A tendon-driven classroom hand needs 300 of these a year: the middle segment of its index finger, which one line must still curl strongly at 60 degrees of bend. Take its own pivot as datum, x to the fingertip and z to the palm side. The segment before it ends in a tongue 5.2 mm wide, from z -4.8 to 5, bored for a 2 x 10 mm pin, knurled to 2.2 mm over its last 2 mm, with a toe at x 4.7 and a key 1.5 longer at its foot; the 0.5 mm line leaves that tongue at x -0.9, z 3.9, and the pin enters from the little finger's side. The fingertip's fork, 5.7 wide, with its floor 5 ahead of its pivot and its tail 3.2 behind, hangs at x 22. Two strands of 1.2 mm elastic run 5.5 mm either side near the back, and indoors a pupil may push the tip, at x 45, back with 5 N.

What matters here is the line's distance from the pivot. With the channel entering the fork's floor 3 mm above the pivot, the line would pass only about 1 mm from it at 60 degrees. The channel therefore starts at 1.2 mm and rises to 3 at the far end, which keeps about 3.5 mm at that bend.

The cords' channels slope too, from 2.9 mm below the pivot at the fork's tail to 2 at the shoulder. They pass under the pin, and the elastic gains lever.

The body is a rounded triangle of PLA, 15.6 x 9.8 mm, printed on its flat back, so the cheeks bend along the layers under 5 x 45 = 225 N mm. Fork and tongue have 0.25 mm of play a side, close enough for the cheeks to share a sideways push with the pin. The pin's hole is blind and drilled 2.05 mm, so that the knurl bites the first cheek and holds the pin, and the segment's own tongue has a 2.3 mm running bore.

The part in FreeCAD (millimetres):

```python
"""Index finger middle."""

import math
import FreeCAD as App
import Part
from FreeCAD import Vector

LEAD_IN = 0.3
SEGMENT_W, SEGMENT_H, CROWN_R, SIDE_R = 15.6, 9.8, 6, 3.2  # a rounded triangle
BACK_CUT = 0.5  # the back is cut flat through the rounds, so that they print
PIVOT_Z = 4.8  # above the back
TONGUE_W, SIDE_PLAY = 5.2, 0.25  # so close that the cheeks share a sideways push with the pin
FORK_W = TONGUE_W + 2 * SIDE_PLAY
FORK_TAIL, FORK_R = 3.2, 1.4
FORK_FLOOR = SEGMENT_H - PIVOT_Z  # so that it lands on the tongue's top at a right angle
SHOULDER = 6.6  # behind the next pivot
TOE = 4.7  # the tongue's foot, which stops the hinge just past straight
KEY_L, KEY_H, KEY_RECESS_H = 1.5, 1.4, 2.4  # the toe runs on under the fork's floor, so that a link that is upside down stops 1.2 short of its pin
TOE_CHAMFER = 0.6  # leads the fork on
HINGE_PIN_D = 2
HINGE_PIN_L = 10
PIN_HOLE_D, DRILL_ANGLE = 2.05, 118  # printed, then drilled in both cheeks in line
DRILL_POINT = PIN_HOLE_D / 2 / math.tan(math.radians(DRILL_ANGLE / 2))
PIN_MOUTH_D, PIN_MOUTH_Y = 2.5, 5.6  # leads the drill and the pin in on the sloping flank
FINGER_PIN_SIDE = -1
PIVOT_BORE_D = HINGE_PIN_D + 0.3  # the tongue runs on the pin as printed
TENDON_HOLE_D, TENDON_Z = 2.2, 3
TENDON_ENTRY_Z = 1.2
CORD_HOLE_D, CORD_Y, CORD_Z = 2, 5.5, -2
CORD_TAIL_Z = -2.9  # the cord's channels start low in the cheeks, under the pin, which lengthens its lever
NOSE_R = TOE + FORK_FLOOR  # the tongue's round
MOUTH_X = math.sqrt(NOSE_R**2 - (TENDON_Z + TENDON_HOLE_D / 2 + TOE) ** 2) - FORK_FLOOR  # from the pivot: there the channel's roof ends


def arch(x):
    """The section of a digit at x, before its back is cut flat."""
    base = -PIVOT_Z - BACK_CUT
    crown = Vector(x, 0, SEGMENT_H - PIVOT_Z - CROWN_R)
    side = Vector(x, SEGMENT_W / 2 - SIDE_R, base + SIDE_R)
    span = side - crown
    lean = math.acos((CROWN_R - SIDE_R) / span.Length) + math.atan2(span.z, span.y)
    flank = Vector(0, math.cos(lean), math.sin(lean))
    middle = (lean - math.pi / 2) / 2
    right = [
        side + Vector(0, 0, -SIDE_R),
        side + Vector(0, math.cos(middle), math.sin(middle)) * SIDE_R,
        side + flank * SIDE_R,
        crown + flank * CROWN_R,
    ]
    left = [Vector(x, -p.y, p.z) for p in right]
    edges = [
        Part.LineSegment(left[0], right[0]),
        Part.Arc(right[0], right[1], right[2]),
        Part.LineSegment(right[2], right[3]),
        Part.Arc(right[3], crown + Vector(0, 0, CROWN_R), left[3]),
        Part.LineSegment(left[3], left[2]),
        Part.Arc(left[2], left[1], left[0]),
    ]
    return Part.Face(Part.Wire([e.toShape() for e in edges]))


def key(end, high, width):
    """The toe's key, or its recess: so high at its end, and rising from there at 45 degrees."""
    outline = [(end - 2 * KEY_L, -PIVOT_Z), (end, -PIVOT_Z), (end, high - PIVOT_Z), (end - 2 * KEY_L, high + 2 * KEY_L - PIVOT_Z)]
    points = [Vector(x, -width / 2, z) for x, z in outline]
    return Part.Face(Part.makePolygon(points + points[:1])).extrude(Vector(0, width, 0))


def tongue(root):
    """A solid tongue with the pin's bore, from root behind the pivot to its toe."""
    y = -TONGUE_W / 2
    back_root = Vector(-root, y, -PIVOT_Z)
    back_toe = Vector(TOE, y, -PIVOT_Z)
    nose_start = Vector(TOE, y, FORK_FLOOR - NOSE_R)
    nose_middle = Vector(TOE - NOSE_R + NOSE_R * math.sqrt(0.5), y, FORK_FLOOR - NOSE_R + NOSE_R * math.sqrt(0.5))
    nose_end = Vector(TOE - NOSE_R, y, FORK_FLOOR)
    top_root = Vector(-root, y, FORK_FLOOR)
    edges = [
        Part.LineSegment(back_root, back_toe),
        Part.LineSegment(back_toe, nose_start),
        Part.Arc(nose_start, nose_middle, nose_end),
        Part.LineSegment(nose_end, top_root),
        Part.LineSegment(top_root, back_root),
    ]
    side = Part.Face(Part.Wire([e.toShape() for e in edges])).extrude(Vector(0, TONGUE_W, 0))
    side = side.fuse(key(TOE + KEY_L, KEY_H, TONGUE_W)).removeSplitter()
    side = side.cut(Part.makeCylinder(PIVOT_BORE_D / 2, 2 * TONGUE_W, Vector(0, -TONGUE_W, 0), Vector(0, 1, 0)))

    end = TOE + KEY_L
    outline = [
        (-root, -TONGUE_W / 2),
        (end - TOE_CHAMFER, -TONGUE_W / 2),
        (end, -TONGUE_W / 2 + TOE_CHAMFER),
        (end, TONGUE_W / 2 - TOE_CHAMFER),
        (end - TOE_CHAMFER, TONGUE_W / 2),
        (-root, TONGUE_W / 2),
    ]
    points = [Vector(px, py, -SEGMENT_H) for px, py in outline]
    plan = Part.Face(Part.makePolygon(points + points[:1])).extrude(Vector(0, 0, 2 * SEGMENT_H))
    shape = side.common(plan).removeSplitter()
    return shape.common(arch(-root).extrude(Vector(root + end, 0, 0))).removeSplitter()


def channel(start, end, diameter):
    """A channel along the line from start to end, cut from a little before its start."""
    axis = (end - start).normalize()
    return Part.makeCylinder(diameter / 2, FORK_TAIL + length + TOE, start - axis, axis)


length = 22
pin_side = FINGER_PIN_SIDE

body = arch(-FORK_TAIL).extrude(Vector(FORK_TAIL + length - SHOULDER, 0, 0))
tail_edges = [e for e in body.Edges if abs(e.CenterOfMass.x + FORK_TAIL) < 1e-5]
body = body.makeFillet(FORK_R, tail_edges)
body = body.cut(Part.makeBox(2 * length, 2 * SEGMENT_W, SEGMENT_H, Vector(-length / 2, -SEGMENT_W, -PIVOT_Z - SEGMENT_H)))
body = body.fuse(tongue(SHOULDER).translated(Vector(length, 0, 0))).removeSplitter()

# fork, and the recess for the toe's key
body = body.cut(Part.makeBox(2 * FORK_FLOOR, FORK_W, 2 * SEGMENT_H, Vector(-FORK_FLOOR, -FORK_W / 2, -SEGMENT_H)))
body = body.cut(key(FORK_FLOOR + KEY_L, KEY_RECESS_H, FORK_W)).removeSplitter()

# the pin's hole
pin_points = [
    Vector(0, pin_side * SEGMENT_W, 0),
    Vector(PIN_MOUTH_D / 2, pin_side * SEGMENT_W, 0),
    Vector(PIN_MOUTH_D / 2, pin_side * (PIN_MOUTH_Y + LEAD_IN), 0),
    Vector(PIN_HOLE_D / 2, pin_side * PIN_MOUTH_Y, 0),
    Vector(PIN_HOLE_D / 2, -pin_side * HINGE_PIN_L / 2, 0),
    Vector(0, -pin_side * (HINGE_PIN_L / 2 + DRILL_POINT), 0),
]
pin_hole = Part.Face(Part.makePolygon(pin_points + pin_points[:1])).revolve(Vector(0, 0, 0), Vector(0, 1, 0), 360)
body = body.cut(pin_hole)

# channels of the tendon and the return cord
body = body.cut(channel(Vector(FORK_FLOOR, 0, TENDON_ENTRY_Z), Vector(length + MOUTH_X, 0, TENDON_Z), TENDON_HOLE_D))
for side in (1, -1):
    tail = Vector(-FORK_TAIL, side * CORD_Y, CORD_TAIL_Z)
    shoulder = Vector(length - SHOULDER, side * CORD_Y, CORD_Z)
    body = body.cut(channel(tail, shoulder, CORD_HOLE_D))

result = body.removeSplitter()
Part.show(result)
```
